A grinding spindle turns at 6000 rpm on air. Its thrust disc, 130 mm in diameter and 19.96 mm thick, runs between two flat bronze faces, and there must be 0.02 mm of air on each side. We need the ring that holds these faces apart.

Both bronze parts are 169.6 mm in diameter. Six M8 screws on a 150 mm circle, from 0° on, pass through the whole stack. At 210°, on the same circle, a 6 mm channel takes air at 0.6 MPa from the upper part to the lower one. Spent air collects round the disc and has to get out sideways; the outside is open there, and damp. The film's air can push the faces apart over the area between 84 and 130 mm diameter. The finished spindle is lowered through a 170.6 mm bore. Two spindles a machine make 60 rings a year.

Thickness is the whole job: 19.96 + 2 x 0.02 = 20.00 mm. An error of 0.01 mm would change the total film by a quarter, so both faces are ground and lapped after turning. The ring is made from hollow 304 bar, which does not rust in the damp and so keeps those faces true.

The outside is 169.6 mm, flush with its neighbours and free of the bore that the spindle passes. The inside is 133 mm, which leaves 1.5 mm round the disc to gather spent air. A 5 mm hole leads it out sideways, between two screws.

The pressure channel has 5 mm of lapped face between it and the bore's 0.5 mm chamfer, so it needs no O-ring. At most the film parts the stack with 0.6 x 7730 mm² = 4.6 kN, or 770 N on each M8 screw. The screw holes are 9 mm and drilled in a jig, with the channel midway between two of them.

The part in CadQuery (millimetres):

```python
"""Thrust spacer."""

import math
import cadquery as cq

CLEAR = {3: 3.4, 4: 4.5, 5: 5.5, 6: 6.6, 8: 9, 10: 11, 12: 13.5, 16: 17.5}
EDGE = 0.5
DISC_Z = 88
DISC_TOP = 108
SPINDLE_D = 170
STACK_PCD = 150
AIR_ANGLE = 210
VENT_ANGLE = 270
AIR_BORE = 6
AIR_BRANCH = 5
STACK_D = SPINDLE_D - 0.4


def circle(pcd, count, start=0.0):
    """Points evenly spaced on a pitch circle."""
    return [polar(pcd / 2, start + 360 * k / count) for k in range(count)]


def polar(radius, angle):
    return (radius * math.cos(math.radians(angle)), radius * math.sin(math.radians(angle)))


STACK_SCREWS = circle(STACK_PCD, 6)
GALLERY = [polar(STACK_PCD / 2, AIR_ANGLE)]


def radial(angle, z=0.0):
    """The plane whose normal points outward at this angle and height."""
    return cq.Plane(origin=(0, 0, z), xDir=(*polar(1, angle + 90), 0), normal=(*polar(1, angle), 0))


SPACER_BORE = 133
SPACER_VENT = radial(VENT_ANGLE, (DISC_Z + DISC_TOP) / 2)

# thicker than the shaft's disc by two air films
spacer = (
    cq.Workplane("XY", origin=(0, 0, DISC_Z))
    .circle(STACK_D / 2)
    .circle(SPACER_BORE / 2)
    .extrude(DISC_TOP - DISC_Z)
    .edges("%CIRCLE")
    .chamfer(EDGE)
    .pushPoints(STACK_SCREWS)
    .circle(CLEAR[8] / 2)
    .cutBlind(DISC_TOP - DISC_Z)
    .pushPoints(GALLERY)
    .circle(AIR_BORE / 2)
    .cutBlind(DISC_TOP - DISC_Z)
    .cut(cq.Workplane(SPACER_VENT).circle(AIR_BRANCH / 2).extrude(SPINDLE_D))
)

result = spacer
```
